In the underside of a drone's port outer wing is a hatch whose cover carries the aileron's servo. This part reinforces the hatch and gives the flat cover a seat in a curved skin.

The skin is 1 mm plastic following a NACA 2415 section of 245 mm chord, which shrinks by 13 mm for each 100 mm toward the tip. Its opening is 96 x 64 mm with 7.5 mm corners, the long side across the wind but with its outboard end turned 3.2 degrees forward, parallel to the aileron's hinge, and is centred 118 mm behind the leading edge. The cover is 92 x 60 x 2 mm with 5.5 mm corners, and has four 3.4 mm holes on an 82 x 44 mm rectangle, for tapping screws 2.9 x 9.5 mm. It should lie flush at the opening's centre. The servo hangs inside, within 72 x 52 mm. Its pushrod loads the cover with up to 150 N fore and aft, about 10 mm below the surface. The cover comes off for service, and 100 are wanted each year.

The border must follow the wing's curve, and the ledge inside it be flat for the cover. That shape suits powder printing in PA12: 100 a year would not pay for a mould, and nylon takes thread-forming screws well.

The frame is 106 x 74 mm outside, so a border 5 mm wide lies behind the skin for glue. A lip fills the skin's opening with 0.12 mm to spare on each side and hides the raw edge. A print of this length can come out 0.3 mm too long, so a tight lip is filed until it drops in, before any glue is spread. Inside it, a recess 2 mm deep takes the cover flush, with 0.6 mm of play all round.

The servo passes through a clear opening of 73 x 53 mm. That leaves ledges about 10 mm wide at the ends, where the screws are, and 4 mm along the sides. The ledge itself is about 4 mm thick. At each screw an 8 mm boss deepens it to 8 mm, round a 2.3 mm pilot hole. The 150 N shared by four screws is under 40 N across each. It also acts about 12 mm from the ledge, and that 1.8 N m, over the 44 mm between the rows, pulls two of the screws with about 20 N each. Together that is some 43 N, which is little for 7 mm of thread in nylon, so repeated removal, not load, sets that depth.

The part in build123d (millimetres):

```python
"""Port servo frame. The origin is the opening's centre on the skin's outer face; x runs outboard along the aileron's hinge, y aft, z up into the wing."""

import math
from collections import namedtuple
from functools import cache
from build123d import *

LOWER = -1
BOND = 0.12
PILOT_D = 2.3
RIB_INSET = 1.47
Panel = namedtuple("Panel", "x0 nose0 chord0 x1 nose1 chord1 thick camber")
OUTER_SPAN = 1148
JOINT_SECTION = (-115, 337)
END_SECTION = (-30, 188)
WING_FOIL = (0.15, 0.02)
OUTER = Panel(0, *JOINT_SECTION, OUTER_SPAN, *END_SECTION, *WING_FOIL)
BLUNT = 3.5
Surface = namedtuple("Surface", "length chord shoulder drop spar bay throw")
AILERON = Surface(700, 55, 8.2, 2.9, 7.1, 72, 20)
AILERON_X = 710
Bay = namedtuple("Bay", "width length cover radius")
SERVO_BAY = Bay(92, 60, 2, 5.5)
X = Vector(1, 0, 0)
Z = Vector(0, 0, 1)


def station(panel, x):
    """Leading edge and chord at x."""
    t = (x - panel.x0) / (panel.x1 - panel.x0)
    return panel.nose0 + t * (panel.nose1 - panel.nose0), panel.chord0 + t * (panel.chord1 - panel.chord0)


def ordinate(panel, s, face):
    """NACA four-digit section: the height of the upper (1) or lower (-1) face, or of the mean line (0), as a part of the chord."""
    half = 5 * panel.thick * (0.2969 * math.sqrt(s) - 0.126 * s - 0.3516 * s ** 2 + 0.2843 * s ** 3 - 0.1036 * s ** 4)
    mean = panel.camber * (1 - ((s - 0.4) / (0.4 if s < 0.4 else 0.6)) ** 2)
    return mean + face * half


def height(panel, x, y, face):
    nose, chord = station(panel, x)
    return chord * ordinate(panel, min(max((y - nose) / chord, 0), 1), face)


def on_panel(panel, x, y, face=1):
    """The point of a panel's face over x and y, and the outward normal there."""
    rise = [height(panel, x + a, y + b, face) - height(panel, x - a, y - b, face) for a, b in ((0.5, 0), (0, 0.5))]
    return Vector(x, y, height(panel, x, y, face)), Vector(-rise[0], -rise[1], 1).normalized() * face


def foil_points(panel, x, face, inset=0, stop=None, nose_extra=0):
    """One face of the section at x, moved in by inset and round the nose by nose_extra more, as far as the chord plane or y = stop."""
    nose, chord = station(panel, x)

    def point(u):
        a, p, b = (Vector(x, nose + chord * v * v, chord * ordinate(panel, v * v, face)) for v in (max(u - 1e-4, 0), u, u + 1e-4))
        way, deep = (b - a).normalized(), inset + nose_extra * min(max(2 - 4.5 * u, 0), 1)
        return p + Vector(0, way.Z, -way.Y) * (face * deep) if u else Vector(x, nose + deep, 0)

    low, high = 0.0, 1.0
    for _ in range(31):
        p = point(middle := (low + high) / 2)
        low, high = (middle, high) if p.Z * face > 0 and (stop is None or p.Y < stop) else (low, middle)
    points = [point(low * k / 14) for k in range(15)]
    return points if stop is not None else [*points[:-1], Vector(x, points[-1].Y, 0)]


def foil_edge(points):
    return Edge.make_spline(points, parameters=list(range(len(points))))


def blunt_face(panel, x, face):
    """The edges of one face, from the nose over the trailing edge's land to the chord plane."""
    points = foil_points(panel, x, face, stop=sum(station(panel, x)) - BLUNT)
    return [foil_edge(points), Edge.make_line(points[-1], Vector(x, points[-1].Y, 0))]


def foil(panel, x, inset=0, stop=None, face=0):
    """The outline of the section at x, or of its half on one face."""
    if face:
        outer, land = blunt_face(panel, x, face)
        return Wire([outer, land, Edge.make_line(land @ 1, outer @ 0)])
    upper, lower = (foil_points(panel, x, f, inset, stop) for f in (1, -1))
    return Wire([foil_edge(upper), *([Edge.make_line(upper[-1], lower[-1])] if stop is not None else []), foil_edge(lower[::-1])])


def panel_body(panel, x0, x1, inset=0, face=0):
    return Solid.make_loft([foil(panel, x, inset, face=face) for x in (x0, x1)], ruled=True)


def window(x, y, width, length, radius=None, turn=0):
    """A rounded rectangle, or without a radius a circle."""
    with BuildSketch() as sketch:
        with Locations((x, y)):
            if radius:
                RectangleRounded(width, length, radius, rotation=turn)
            else:
                Circle(width / 2)
    return sketch.sketch


def bore(at, along, d, before, after):
    """A round cutter through the point at."""
    along = Vector(along).normalized()
    return Solid.make_cylinder(d / 2, before + after, Plane(Vector(at) - along * before, z_dir=along))


def slab(x, y, z):
    """A box from the ranges of its three coordinates."""
    return Solid.make_box(x[1] - x[0], y[1] - y[0], z[1] - z[0], Plane((x[0], y[0], z[0])))


def spot(place, x=0, y=0, z=0):
    return (place * Pos(x, y, z)).position


def way_of(place, direction):
    return spot(place, *direction) - place.position


def facing(at, z_dir, x_dir=None):
    return Plane(at, x_dir=x_dir, z_dir=z_dir).location


def corners(width, length, x=0, y=0):
    return [(x + a * width / 2, y + b * length / 2) for a in (-1, 1) for b in (-1, 1)]


def hinge_place(panel, surface, x):
    """x runs along the hinge, y aft."""
    sweep = math.degrees(math.atan((panel.nose1 + panel.chord1 - panel.nose0 - panel.chord0) / (panel.x1 - panel.x0)))
    return Pos(x, sum(station(panel, x)) - surface.chord, surface.drop) * Rot(0, 0, sweep)


def bay_place(panel, frame, y):
    """Flat on the panel's underside, y ahead of or behind the frame, and parallel to its x."""
    at = spot(frame, 0, y, 0)
    point, normal = on_panel(panel, at.X, at.Y, LOWER)
    along = way_of(frame, X)
    return facing(point, along * normal.dot(along) - normal, along)


AILERON_HINGE = hinge_place(OUTER, AILERON, AILERON_X)
AILERON_BAY = bay_place(OUTER, AILERON_HINGE, -AILERON.bay)


def pierce(holes, reach=6):
    for at, normal, d in holes:
        add(bore(at, normal, d, reach, reach), mode=Mode.SUBTRACT)


def place_turn(place):
    along = way_of(place, X)
    return math.degrees(math.atan2(along.Y, along.X))


def bay_window(place, bay, play=0):
    return (place.position.X, place.position.Y, bay.width + 4 - 2 * play, bay.length + 4 - 2 * play, bay.radius + 2 - play, place_turn(place))


def bay_screws(bay):
    return corners(bay.width - 10, bay.length - 16)


def bay_frame(panel, place, bay):
    """Bonded inside the lower skin, with a lip in its window; the cover lies in the rebate."""
    x = place.position.X
    with BuildPart() as frame:
        extrude(window(0, 0, bay.width + 14, bay.length + 14, 10), 6)
        for at in bay_screws(bay):
            extrude(window(*at, 8, 8), 10)
        add(place.inverse() * panel_body(panel, x - 100, x + 100, RIB_INSET), mode=Mode.INTERSECT)
        lip = Solid.extrude(window(*bay_window(place, bay, BOND)).face(), -Z * 40) & panel_body(panel, x - 100, x + 100, BOND)
        add(place.inverse() * lip & slab((-100, 100), (-100, 100), (-5, 5)))
        extrude(Pos(0, 0, bay.cover) * window(0, 0, bay.width + 1.2, bay.length + 1.2, bay.radius + 0.5), -5, mode=Mode.SUBTRACT)
        extrude(window(0, 0, bay.width - 19, bay.length - 7, 2), 12, both=True, mode=Mode.SUBTRACT)
        pierce([(Vector(*at), Z, PILOT_D) for at in bay_screws(bay)], 12)
    return frame.part


@cache
def make_port_servo_frame():
    return bay_frame(OUTER, AILERON_BAY, SERVO_BAY)


result = make_port_servo_frame()
```
